At the top of a lift ram, a holder carries the pulley over which the lifting chain runs. The ram's rod is 40 mm thick and ends in an M16 thread 24 mm long. The pulley measures 98 mm across and 47 mm wide, has a 2 mm shim on each side and turns on a fixed 20 mm pin. The ram pushes with up to 19 kN and travels 755 mm. The chain's two falls leave 74 mm free between them, front to rear; sideways there are 48 mm from the ram's axis to the mast rail and 45 mm to a cover. A 12 mm thick sliding pad must run along the rail to stop the holder from turning; it has M5 screws 22 mm apart, 13 mm above its lower edge. The chain must not jump off when slack. For 400 a year.

The space sideways decides the form. Pulley, shims and 0.5 mm of play need a gap of 51.5 mm; the rail and the pad leave 36 mm on one side of the axis. A body 70 mm wide uses 35 of them and leaves cheeks of 9.25 mm. The pin presses on each with 9,500 / (9.25 × 20) = 51 MPa, easy for C45.

It is milled from bright flat bar, 40 mm deep, so both chain falls pass with room. The base is 26 mm thick and takes the whole 24 mm thread; the gap's lower corners have a 10 mm radius. The pin sits 81 mm up, which keeps the pulley 6 mm off the base and about 1.5 mm off those corners.

The cheeks end 3 mm above the pulley. Each has an M5 thread in its top for a strap that closes the gap, so a slack chain can't climb out. Two more M5 threads on the rail side hold the pad. The pin's holes have a lead-in at both outer faces.

The part in OpenSCAD (millimetres):

```openscad
// Pulley yoke.

$fn = 96;

eps = 0.01;
LEAD_IN = 0.5;
PITCH = 0.8;  // M5
SIDES = [-1, 1];
PIN_D = 20;
SHIM_T = 2;
YOKE_X = 40;
YOKE_Y = 70;
YOKE_H = 133;
YOKE_BASE = 26;
YOKE_PIN_Z = 81;
YOKE_R = 10;
PULLEY_W = 47;
YOKE_GAP = PULLEY_W + 2 * SHIM_T + 0.5;
KEEPER_SCREWS = [for (s = SIDES) [0, s * (YOKE_Y + YOKE_GAP) / 4]];
PAD_H = 26;
PAD_SCREWS = [for (s = SIDES) [s * 11, PAD_H / 2]];

module rectangle(x0, x1, y0, y1, r) {
    translate([x0, y0])
        offset(r = r) offset(delta = -r)
            square([x1 - x0, y1 - y0]);
}

// The reamed holes for a pin along y, with a lead-in at both outer faces.
module pin_holes(x, z, half) {
    r = PIN_D / 2;
    translate([x, 0, z])
        rotate([90, 0, 0])
            rotate_extrude()
                polygon([
                    [0, -half - eps],
                    [r + LEAD_IN + eps, -half - eps],
                    [r, -half + LEAD_IN],
                    [r, half - LEAD_IN],
                    [r + LEAD_IN + eps, half + eps],
                    [0, half + eps]
                ]);
}

// Blind threads down from z = 0, drilled three pitches deeper.
module tapped(m, depth, points, pitch = PITCH) {
    core = (m - pitch) / 2;
    drilled = depth + 3 * pitch;
    for (p = points)
        translate(p)
            rotate_extrude()
                polygon([
                    [0, -drilled - core / tan(59)],
                    [core, -drilled],
                    [core, -depth],
                    [m / 2, -depth],
                    [m / 2, eps],
                    [0, eps]
                ]);
}

module yoke() {
    difference() {
        translate([-YOKE_X / 2, -YOKE_Y / 2, 0])
            cube([YOKE_X, YOKE_Y, YOKE_H]);
        rotate([90, 0, 90])
            linear_extrude(2 * YOKE_X, center = true)
                rectangle(-YOKE_GAP / 2, YOKE_GAP / 2, YOKE_BASE, 2 * YOKE_H, YOKE_R);
        pin_holes(0, YOKE_PIN_Z, YOKE_Y / 2);
        translate([0, 0, -eps])
            cylinder(d = 16, h = YOKE_BASE + 2 * eps);
        translate([0, 0, YOKE_H])
            tapped(5, 10, KEEPER_SCREWS);
        translate([0, -YOKE_Y / 2, 0])
            rotate([90, 0, 0])
                tapped(5, 10, PAD_SCREWS);
    }
}

yoke();
```
